A ball screw's 12 mm journal runs in a pair of thrust bearings. One part is wanted for two places on that journal.

Above the bearings it fills the gap between the screw's 16 mm shoulder and the inner ring, which is 18.4 mm wide. It passes through a 19 mm bore there. Below the bearings it stands between the inner ring and a 22 mm locknut, and an 18 mm shaft seal runs on it. Measured down from the ring, the seal's lip is at 4.7 mm and its back at 9.7 mm; the locknut must not touch the seal. Both gaps should be equal.

Thrust reaches 13.8 kN, at up to 4,000 rpm, in grease. Twelve go into each platform, so 1,800 a year.

One sleeve has to be both a thrust collar and a seal track, so it needs hard, square faces and a smooth outside. I turn it from C45, harden it to 50 HRC and grind it all over.

The outside is 18 mm, the seal's size, which also clears the 19 mm bore. The bore is 12.03 mm, a close slide on the journal.

The seal sets the length. Its back lies 9.7 mm from the bearing, and a 22 mm locknut would rub on it. At 10 mm the sleeve keeps the nut 0.3 mm away.

The hardest contact is at the screw's narrow shoulder. After chamfers about 71 mm² remain, and 13.8 kN puts 194 MPa on it. The sleeve's 16 mm end spreads this to 182 MPa at the bearing ring.

Both ends have the same outer taper and the same 0.3 mm chamfer in the bore, so it fits either way round and in either place.

The taper is the lead-in for the seal. A 0.3 mm chamfer would bring the end down to only 17.4 mm, where an 18 mm seal wants about 16 mm, so the edge could cut the lip as the sleeve is pushed through. The outside therefore tapers at 20° down to 16 mm at both ends, over 2.7 mm, and I have the tapers polished. The lip, 4.7 mm from the ring, still runs on the full 18 mm, 2 mm clear of the nearer taper.

The part in CadQuery (millimetres):

```python
"""Spacer sleeve."""

import cadquery as cq

SCREW_BEARING = (12, 32, 10)
SLEEVE_D = 18
SLEEVE_L = 10
SLEEVE_BORE = SCREW_BEARING[0] + 0.03
SLEEVE_TIP_D, SLEEVE_TAPER_L = 16, 2.7  # polished 20 degree lead-in for the seal's lip, at both ends

SLEEVE = [(SLEEVE_BORE / 2, 0), (SLEEVE_TIP_D / 2, 0), (SLEEVE_D / 2, SLEEVE_TAPER_L),
          (SLEEVE_D / 2, SLEEVE_L - SLEEVE_TAPER_L), (SLEEVE_TIP_D / 2, SLEEVE_L), (SLEEVE_BORE / 2, SLEEVE_L)]

sleeve = (
    cq.Workplane("XZ")
    .polyline(SLEEVE)
    .close()
    .revolve(360, (0, 0, 0), (0, 1, 0))
    # both mouths of the bore
    .edges(cq.selectors.RadiusNthSelector(0))
    .chamfer(0.3)
)

result = sleeve
```
